Mount a 40 mm square servo motor in a robot's forearm so that its toothed belt can be tensioned.

Datum is the motor axis; the belt runs along X. The motor flange lies level with the forearm's milled face, in a window 46 mm wide across Y. It has a 30 mm pilot, 2.5 mm high, and four 4.4 mm holes on a 46 mm circle at 45° to X. The forearm offers two M4 threads, 8 mm deep, at Y ±29. The room above the face is 76 mm wide, and the pulley begins 8 mm above it.

The belt pulls up to 100 N, centred 13.5 mm above the face. Tensioning needs 1 mm of travel each way. Closed, warm space. Two per robot, 4,000 a year.

The motor must hang from the forearm face and slide along the belt. A flat plate does both. It is 4 mm mild steel, laser-cut, with the motor threads tapped afterwards.

The plate lies across the window and on top of the motor flange. A 30.2 mm hole centres the motor on its pilot. Four M4 threads take screws from the motor side, so no nuts or heads stand under the pulley. The plate's top is 4 mm below the pulley.

Ears reach to Y ±36, inside the 76 mm room and 13 mm past the window's edge. Each has a slot 4.5 mm wide that lets the plate move 1.2 mm either way along X.

Friction holds the setting. Two M4 screws at only 3 kN each give 2 × 3,000 × 0.15 = 900 N against a pull of 100 N.

CAD program (CadQuery, mm):

```python
"""Wrist motor plate."""

from math import acos, atan2, cos, dist, pi, radians, sin
import cadquery as cq


def ring(circle, count, first=0):
    """Points evenly spaced on a pitch circle."""
    turns = [radians(first + 360 * k / count) for k in range(count)]
    return [(circle / 2 * cos(a), circle / 2 * sin(a)) for a in turns]


MOTOR_PILOT, MOTOR_CIRCLE, MOTOR_SCREW = 30, 46, 4
PLATE_T, PLATE_EAR, PLATE_SLIDE = 4, 29, 1.2

motor_holes = ring(MOTOR_CIRCLE, 4, 45)


def grown(points, r):
    return [(u, v, r) for u, v in points]


def band(circles):
    """The outline that a taut band takes round circles (u, v, radius), listed anticlockwise."""
    pairs = list(zip(circles, circles[1:] + circles[:1]))
    on = lambda c, a: (c[0] + c[2] * cos(a), c[1] + c[2] * sin(a))
    normals = [atan2(b[1] - a[1], b[0] - a[0]) - acos((a[2] - b[2]) / dist(a[:2], b[:2])) for a, b in pairs]
    outline = cq.Workplane("XY").moveTo(*on(circles[0], normals[-1]))
    for k, (a, b) in enumerate(pairs):
        before, after = normals[k - 1], normals[k]
        middle = before + (after - before) % (2 * pi) / 2
        outline = outline.threePointArc(on(a, middle), on(a, after)).lineTo(*on(b, after))
    return outline.close()


a, b, c, d = grown(motor_holes, 5)
plate = band([a, (0, PLATE_EAR - 1, 8), b, c, (0, 1 - PLATE_EAR, 8), d]).extrude(PLATE_T)

# motor pilot and motor screws
top = cq.Workplane("XY", origin=(0, 0, PLATE_T))
plate = plate.copyWorkplane(top).hole(MOTOR_PILOT + 0.2)
plate = plate.copyWorkplane(top).pushPoints(motor_holes).hole(MOTOR_SCREW)

# the plate slides to tension the belt
slots = (
    cq.Workplane("XY")
    .pushPoints([(0, -PLATE_EAR), (0, PLATE_EAR)])
    .slot2D(2 * PLATE_SLIDE + 2 * 2.25, 2 * 2.25)
    .extrude(PLATE_T)
)
plate = plate.cut(slots)

result = plate
```
